A drone's camera head is driven on one side and needs a plain support on the other, through which two leads, 1.6 and 0.9 mm thick, leave its axis; this part is that support. Counting outward from the fork's inner face, the fork is 2 mm thick with an 8 mm bore and three M2 threads on a 15 mm circle, and a bearing in the head, with a 6 mm bore, lies from -6 to -1 mm and must stay free to slide by 0.4 mm. A 2 mm stop pin pressed into the fork, 8.7 mm from the axis and midway between two of the threads, ends level with its outer face and mustn't creep out; the leads leave midway between another two, where a cap leaves a room 19.8 mm wide and about 3 mm deep. The head weighs about 0.2 kg, so a 10 g landing puts 10 N here; 3,000 a year.

Bearing seat and pilot must share one axis, so I turn both from bar in one chucking. The seat's wall is only 0.9 mm thick and the bearing's ring slides on it; 7075-T6 is the harder of the common aluminium bars.

The seat is 5.99 mm in diameter and reaches the inner end of the bearing. Its shoulder stands 0.4 mm off the ring, so the driven side alone sets the head's sideways position and the bearings aren't squeezed. A 7.96 mm pilot centres the pin in the fork. Stress is no issue: 10 N × 3.5 mm on this tube gives about 2 MPa.

The 19.6 mm flange, 1.4 mm thick, takes three countersunk screws. It is that wide so that its rim covers the end of the stop pin and keeps it in.

The leads pass the 4.2 mm bore and leave by a milled slot, 5 mm wide and 1.8 mm deep, under the cap. They bend there and twist as the head turns, and would chafe on sharp edges, so both mouths of the bore and the slot's upper edges are rounded by 0.3 mm. The slot is wider than the bore, so that the mouth in its floor is a full circle and can be rounded all the way. At the rim the leads run straight out between the slot's walls, and deburring is enough. On their way they cross the outer edge of the fork's bore, which stands 0.4 mm above the slot's floor; I ask the fork's designer to round that edge by 0.3 mm too.

CAD program (CadQuery, mm):

```python
"""Pitch pin."""

import math
import cadquery as cq


def sin(angle):
    return math.sin(math.radians(angle))


def cos(angle):
    return math.cos(math.radians(angle))


def polar(radius, angle):
    return radius * cos(angle), radius * sin(angle)


GIMBAL_MOTOR_L = 10
GIMBAL_SCREWS, SUNK_M2 = [polar(7.5, angle) for angle in (0, 120, 240)], 4.5
YOKE_END_WALL = 2
BEARING_686 = (6, 13, 5)
TRUNNION_L = 9
PITCH_FLANGE = (19.6, 1.4)
PITCH_PIN_BORE = 4.2
PITCH_PILOT_D = 8
PITCH_FLOAT, PITCH_SLOT = 0.4, (5, 1.8)  # the idle bearing slides on its pin; the leads' slot, through the flange and into the pilot, is wider than the bore
LEAD_EDGE_R = 0.3  # rounds the edges that the leads bend over


def pitch_pin_profile():
    """Hollow, for the two leads; z = 0 is the inner face of the fork (the yoke), and z points outward."""
    bore, seat, pilot, rim = PITCH_PIN_BORE / 2, BEARING_686[0] / 2 - 0.005, PITCH_PILOT_D / 2 - 0.02, PITCH_FLANGE[0] / 2
    shoulder, back = TRUNNION_L - GIMBAL_MOTOR_L + PITCH_FLOAT, YOKE_END_WALL + PITCH_FLANGE[1]
    tip = shoulder - BEARING_686[2] - PITCH_FLOAT
    return [(bore, tip), (seat - 0.3, tip), (seat, tip + 0.3), (seat, shoulder), (pilot - 0.3, shoulder), (pilot, shoulder + 0.3), (pilot, YOKE_END_WALL), (rim, YOKE_END_WALL), (rim, back), (bore, back)]


def lead_edge(edge):
    """The bore's mouths, at the inner end and in the slot's floor, and the upper edge of the slot's round end."""
    if edge.geomType() != "CIRCLE":
        return False
    mouth = abs(edge.radius() - PITCH_PIN_BORE / 2) < 0.01
    slot_end = abs(edge.radius() - PITCH_SLOT[0] / 2) < 0.01
    return mouth or (slot_end and edge.Center().z > YOKE_END_WALL)


pin = (
    cq.Workplane("XZ")
    .polyline(pitch_pin_profile())
    .close()
    .revolve(360, (0, 0, 0), (0, 1, 0))
    .faces(">Z")
    .workplane(origin=(0, 0, 0))
    .pushPoints(GIMBAL_SCREWS)
    .cskHole(2.2, SUNK_M2, 90)
    .pushPoints([(-PITCH_FLANGE[0] / 2, 0)])
    .slot2D(PITCH_FLANGE[0] + PITCH_SLOT[0], PITCH_SLOT[0])
    .cutBlind(-PITCH_SLOT[1])
)

result = pin.edges().filter(lead_edge).fillet(LEAD_EDGE_R)  # from the slot's round end it runs on along both upper edges
```
